- Gives a car's magnetic wheel-speed sensor 48 pulses per turn of the wheel.
- Datum: outer face of the steel ring that carries it, positive toward the sensor.
- Carrier: magnetic stainless steel, 0.6 mm thick, 80.4 mm across, bending down at its inside with a 1.8 mm outer radius into a 66.9 bore. It turns with the wheel.
- Sensor: fixed, face at +2.0, reading on a 77 mm circle; it wants a gap of about 1 mm.
- Round the carrier is a fixed wall, 83.0 inside. The gap to it should be 0.3 to 1 mm, to hold back spray.
- Inside is a bearing ring 67 mm across that must pass freely.
- Salt, grit, -30 to 100 °C with short peaks of 150.
- 200,000 a year.

Forty-eight pulses need 48 pole pairs, each pole about 2.5 mm long on the 77 mm circle. A toothed steel wheel would pack with grit, so the ring is smooth: hydrogenated nitrile rubber (HNBR) filled with strontium ferrite, magnetised after moulding. Plain nitrile stands about 100 °C for long and 120 °C for short spells, so it would miss the 150 °C peaks by some 30 °C; HNBR stands 150 °C. It costs more than plain nitrile, but a ring takes only 1.8 cm³ of the filled rubber.

It is 1.0 mm thick over the carrier, which leaves 1.0 mm to the sensor. The flat reading face runs from 71.4 to 81.4 mm across, so the 77 mm circle lies well inside it. The 82 mm outside leaves a 0.5 mm gap to the fixed wall.

The rubber is transfer moulded directly on to the steel. It covers the carrier's rim by 0.8 mm and runs down the bend inside, which adds area to the bond. The bore is 67.6 mm, 0.3 mm a side clear of the bearing ring.

The part in OpenSCAD (millimetres):

```openscad
// Encoder. Magnetic rubber (HNBR) on the face of the slinger (its steel carrier), round its rim and down its bend.
//
// Z points toward the sensor; the datum, the carrier's outer face, lies at Z = 5.5.

$fn = 96;

SHOULDER_D = 67;
SEAL_FIT = 0.1;
INBOARD_H = 6.5;
// the steel carrier's thickness and outside diameter
SLINGER_T = 0.6;
SLINGER_D = 80.4;
ENCODER_D = 82;
ENCODER_BORE = 67.6;
ENCODER_T = 1;
ENCODER_STEP_D = 71.4;
ENCODER_STEP = 0.2;
SLINGER_H = INBOARD_H - ENCODER_T;
SLINGER_R = (SHOULDER_D - SEAL_FIT) / 2;

under = SLINGER_H - SLINGER_T;
band = INBOARD_H - ENCODER_STEP;
bend = 3 * SLINGER_T; // outer radius of the slinger's bend
bend_r = SLINGER_R + bend;
bend_z = SLINGER_H - bend;
lip_z = bend_z + sqrt(pow(bend, 2) - pow(bend_r - ENCODER_BORE / 2, 2)); // where the bore meets the bend
round_r = 0.3;

// Points of an arc about c, from angle a to angle b
function arc(c, r, a, b) =
    let (n = ceil($fn * abs(b - a) / 360))
    [for (i = [0:n]) let (t = a + (b - a) * i / n) c + r * [cos(t), sin(t)]];

// Half section about Z
module half_section() {
    polygon(concat(
        [[SLINGER_D / 2, SLINGER_H]],
        arc([bend_r, bend_z], bend, 90, atan2(lip_z - bend_z, ENCODER_BORE / 2 - bend_r)),
        arc([ENCODER_BORE / 2 + round_r, band - round_r], round_r, 180, 90),
        [
            [ENCODER_STEP_D / 2 - ENCODER_STEP, band],
            [ENCODER_STEP_D / 2, INBOARD_H]
        ],
        arc([ENCODER_D / 2 - round_r, INBOARD_H - round_r], round_r, 90, 0),
        [
            [ENCODER_D / 2, under],
            [SLINGER_D / 2, under]
        ]
    ));
}

module encoder() {
    rotate_extrude($fn = 360) half_section();
}

encoder();
```
